A user tightens our drill chuck by turning this small gear with an ordinary 2.5 mm hex key (ISO 2936), at up to 2.2 N m. It lies on a radial axis; distances below are from the chuck's axis.

It drives a 35-tooth crown, module 0.7, 20° pressure angle, whose teeth lie between 12 and 13.9 mm. The key must turn 3.5 times for each turn of the crown. The crown's tooth spaces leave room to 4.5 mm from the gear's own axis.

The gear sits in a 9.2 mm round notch with its floor at 12. Below that a hardened 4.5 mm hole guides it, closed by the body at 7.85. A fixed screw's 1 mm dog, centred at 9.55, ends 1.75 mm from the gear's axis and must keep the gear in at 1,500 rpm. Nothing may stand out past 15, where hands hold the barrel. Greased, with chips about. Quantity: 4,000 a year.

The ratio of 3.5 to a 35-tooth crown means ten teeth. At 20° that few would be undercut, so the profile is shifted by 0.5 module. The tips are kept to 8.8 mm, which clears the notch by 0.2 mm all round.

At 2.2 N m the tooth force is 2.2 / 0.0035 = 630 N on 1.9 mm of shared face. That calls for a hard skin on a tough core: 16MnCr5, turned, broached, hobbed and case-hardened, with the pilot ground last.

The 4.48 mm pilot is smaller than the 5.95 mm tooth roots, so the hob runs out freely. It is 4 mm long and stops 0.15 mm short of the body. A neck 3.1 mm in diameter and 1.2 mm wide takes the dog.

The socket is 2.55 mm across flats and 3.4 mm deep, over a slightly deeper drilled hole that gives the broach's chips room. The outer end is domed to the barrel's radius.

CAD program (FreeCAD, mm):

```python
"""Pinion, on its own axis: z = 0 is the notch's floor, 12 mm from the chuck's axis, and +z points outward."""

from math import acos, cos, pi, radians, sin, tan
import FreeCAD as App
import Part
from FreeCAD import Vector

BARREL_D = 30
PLAY = 0.1
GAP = 0.2
DRILL_POINT = 140
PINION_D = 8.8
NOTCH_FLOOR = 12
MODULE, TEETH, SHIFT, PRESSURE_ANGLE = 0.7, 10, 0.5, 20  # stub teeth
PILOT_D = 4.48
PILOT_LENGTH = 4
NECK_D, NECK_WIDTH, NECK_AT = 3.1, 1.2, 2.45
KEY_AF, KEY_DEPTH, KEY_DRILL, KEY_DRILL_DEPTH = 2.55, 3.4, 2.6, 3.8  # socket for an ISO 2936 2.5 mm key
PINION_WIDTH = BARREL_D / 2 - NOTCH_FLOOR
BASE_R = MODULE * TEETH / 2 * cos(radians(PRESSURE_ANGLE))
HALF_TOOTH = pi / 2 / TEETH + (1 + 2 * SHIFT / TEETH) * tan(radians(PRESSURE_ANGLE)) - radians(PRESSURE_ANGLE)  # on the base circle

ORIGIN, Z = Vector(0, 0, 0), Vector(0, 0, 1)


def point_length(d):
    return d / 2 / tan(radians(DRILL_POINT / 2))


def drilled(d, mouth, floor):
    """Half section of a drilled hole, with the drill's point."""
    end = floor + point_length(d) * (1 if floor > mouth else -1)
    return [Vector(0, 0, mouth), Vector(d / 2, 0, mouth), Vector(d / 2, 0, floor), Vector(0, 0, end)]


def polygon_face(points):
    return Part.Face(Part.makePolygon(points + points[:1]))


tip, root, half = PINION_D / 2, (TEETH / 2 + SHIFT - 1.25) * MODULE, pi / TEETH - HALF_TOOTH
radii = [BASE_R + (tip + PLAY - BASE_R) * (k / 5) ** 2 for k in range(6)]
angles = [half + tan(acos(BASE_R / r)) - acos(BASE_R / r) for r in radii]
involute = [Vector(r * cos(a), r * sin(a), 0) for r, a in zip(radii, angles)]
mirrored = [Vector(p.x, -p.y, 0) for p in involute]

flank, mirrored_flank = Part.BSplineCurve(), Part.BSplineCurve()
flank.interpolate(involute)
mirrored_flank.interpolate(mirrored[::-1])
outer = Vector(PINION_D, 0, 0)
outline = Part.Wire([
    Part.Arc(mirrored[0], Vector(root, 0, 0), involute[0]).toShape(),
    flank.toShape(),
    Part.LineSegment(involute[-1], outer).toShape(),
    Part.LineSegment(outer, mirrored[-1]).toShape(),
    mirrored_flank.toShape(),
])
tooth_space = Part.Face(outline).extrude(Vector(0, 0, PINION_WIDTH + GAP))
tooth_spaces = [tooth_space.rotated(ORIGIN, Z, (180 + 360 * k) / TEETH) for k in range(TEETH)]
barrel = (
    Part.makeSphere(BARREL_D / 2)
    .rotated(ORIGIN, Vector(0, 1, 0), 90)
    .translated(Vector(0, 0, -NOTCH_FLOOR))
)
pilot = Part.makeCylinder(PILOT_D / 2, PILOT_LENGTH, Vector(0, 0, -PILOT_LENGTH))

# neck for the screw's dog, hole for the socket
neck_base = Vector(0, 0, -NECK_AT - NECK_WIDTH / 2)
neck = Part.makeCylinder(PILOT_D, NECK_WIDTH, neck_base).cut(
    Part.makeCylinder(NECK_D / 2, NECK_WIDTH, neck_base)
)
key_hole = polygon_face(
    drilled(KEY_DRILL, PINION_WIDTH + GAP, PINION_WIDTH - KEY_DRILL_DEPTH)
).revolve(ORIGIN, Z, 360)
key_r = KEY_AF / cos(pi / 6) / 2
socket = polygon_face(
    [Vector(key_r * cos(k * pi / 3), key_r * sin(k * pi / 3), PINION_WIDTH) for k in range(6)]
).extrude(Vector(0, 0, -KEY_DEPTH))

# the blank's seam lies in a tooth space
blank = Part.makeCylinder(tip, PINION_WIDTH + GAP).rotated(ORIGIN, Z, 180 / TEETH)
pinion = (
    blank
    .cut(tooth_spaces)
    .common(barrel)
    .fuse(pilot)
    .cut(neck)
    .cut(key_hole)
    .cut(socket)
)

result = pinion
Part.show(result)
```
